When a robot's shoulder overruns, a rib on the arm pushes one of two soft pads, and this block must pass the blow, 2,060 N m or 25 kN at a pad, into the fixed housing; 400 are needed a year. Measured from the joint's axis and the reducer's flange face, with angles from the block's middle, M8 screws on a 168 mm circle can be shared at −30°, 0° and 30°, others at ±60° have heads 8 mm high, and the housing's skirt (radius 93 to 99 mm, 10 mm high) has two 12 mm notches parallel to the ±52.3° radii, 20.9 mm toward the middle. The pads have 6 x 8 mm stems and 16 mm heads, and start at radius 84 mm, ±42°, square to the ±52.3° radii; the turning arm leaves radius 72.5 to 94 mm free above the skirt, up to 35 mm high, but the reducer's own body fills radius 74.5 mm up to 20 mm high.

Screws alone would slip under 25 kN, so the block has a key at each end that reaches into the skirt's notches. They can't share the blow: the pad pushes square to the near key's flanks, and the far key's stand 105° round from them, so that it only steadies the block. The near key bears up to 25 kN on about 6 x 10 mm, 420 MPa. The screws' grip takes off some 10 kN at best, which is too unsure to count on in a blow.

S355 of this thickness yields at 345 MPa, too little for that, so the block is of 42CrMo4+QT, which yields at 650 MPa. The blow also bends the key: 25 kN, 4.7 mm out from a root 11.8 mm wide and 10 mm high, makes about 510 MPa there. The keys' tips go out to radius 99 mm, flush with the skirt, for the skirt's sake. Its ductile iron yields at 320 MPa, but pressed on a notch's flank it bears about 1.5 times that, 480 MPa. Keys 1 mm shorter would bear on only 5 x 10 mm, and press it with 500 MPa.

So that either key meets its notch squarely, the keys' flanks and the pads' seats are milled in one set-up on a blank cut by water jet; a laser would leave this steel with a hard edge that can crack. Each key is 11.8 mm wide, 0.2 mm under its notch, and milled down to the skirt's 10 mm height so the arm passes over it.

The body is a ring sector from radius 76.5 to 91.5 mm, 25 mm thick. Three 9 mm holes take longer case screws, whose 8 mm heads end 2 mm under the arm.

The stem holes lie 18.5 mm above the flange. The 16 mm pad heads then clear the skirt by 0.5 mm and the neighbouring screws by 2.5 mm. An M3 set screw from outside holds each stem.

The model, in CadQuery:

```python
"""Shoulder stop, of 42CrMo4+QT."""

import math
import cadquery as cq

CLEAR = {8: 9}
JIG_POINT = 0.6  # the point of a 118 degree drill, by the radius


def polar(radius, angle):
    return radius * math.cos(math.radians(angle)), radius * math.sin(math.radians(angle))


# the shoulder's reducer
out, flange, pcd, screw = 52, 22, 168, 8

SHOULDER_R = 99
HOUSING_END = 80
ARM_SEAT = 100  # the output face of the shoulder's reducer, along the joint's axis from the same zero as HOUSING_END
hub_r = 100

reach, key, set_screw, set_in = 42, 11.8, 3, 3.5  # reach (to each side) is in degrees
wide, thick, length, head, stem, stem_l = 15, 25, 30, 16, 6, 8

# From the middle of a stop block to the middle of a pad, which is a chord of the reducer's bolt circle.
pad_turn = reach + math.degrees(math.asin(length / pcd))

# How far a housing's skirt stands above the reducer's flange.
key_height = HOUSING_END - (ARM_SEAT - out + flange)

outer, inner, tip = (pcd + wide) / 2, (pcd - wide) / 2, SHOULDER_R

# The radius outside which the keys are milled down to the end of the housing.
stop_step = outer + 0.2


def stop_point(r, way, back=0):
    """A point of the outline at radius r, on an end of the block or that far back from it."""
    return polar(r, way * (pad_turn - math.degrees(math.asin((length / 2 + back) / r))))


# A sector of a ring on the reducer's bolt circle. Its ends stand square to the pads, and each has a key that reaches through the housing's skirt, flush with its outside.
block = (
    cq.Workplane("XY")
    .moveTo(*stop_point(inner, -1))
    .lineTo(*stop_point(tip, -1))
    .lineTo(*stop_point(tip, -1, key))
    .lineTo(*stop_point(outer, -1, key))
    .threePointArc((outer, 0), stop_point(outer, 1, key))
    .lineTo(*stop_point(tip, 1, key))
    .lineTo(*stop_point(tip, 1))
    .lineTo(*stop_point(inner, 1))
    .threePointArc((inner, 0), stop_point(inner, -1))
    .close()
    .extrude(thick)
)
block = block.cut(
    cq.Workplane("XY", origin=(0, 0, key_height)).circle(hub_r).circle(stop_step).extrude(thick - key_height)
)

stop_holes = (
    cq.Workplane("XY")
    .pushPoints([polar(pcd / 2, angle) for angle in (-30, 0, 30)])
    .circle(CLEAR[screw] / 2)
    .extrude(thick)
)

# In the block's two ends, so high that the pads clear the heads of the case screws.
high = key_height + head / 2 + 0.5
depth = stem_l + 1
end = cq.Plane(origin=(*polar(pcd / 2, reach), high), xDir=(0, 0, 1), normal=(*polar(1, pad_turn), 0))  # y runs into the block
stem_holes = (
    cq.Workplane(end)
    .polyline([(0, 0), (stem / 2, 0), (stem / 2, depth), (0, depth + stem / 2 * JIG_POINT)])
    .close()
    .revolve(360, (0, 0), (0, 1))
    .mirror("XZ", union=True)
)

# For the set screws: from the block's outside to the middle of each stem.
stem_taps = (
    cq.Workplane(end)
    .moveTo(0, set_in)
    .circle(set_screw / 2)
    .extrude(wide / 2)
    .mirror("XZ", union=True)
)

result = block.cut(stop_holes).cut(stem_holes).cut(stem_taps)
```
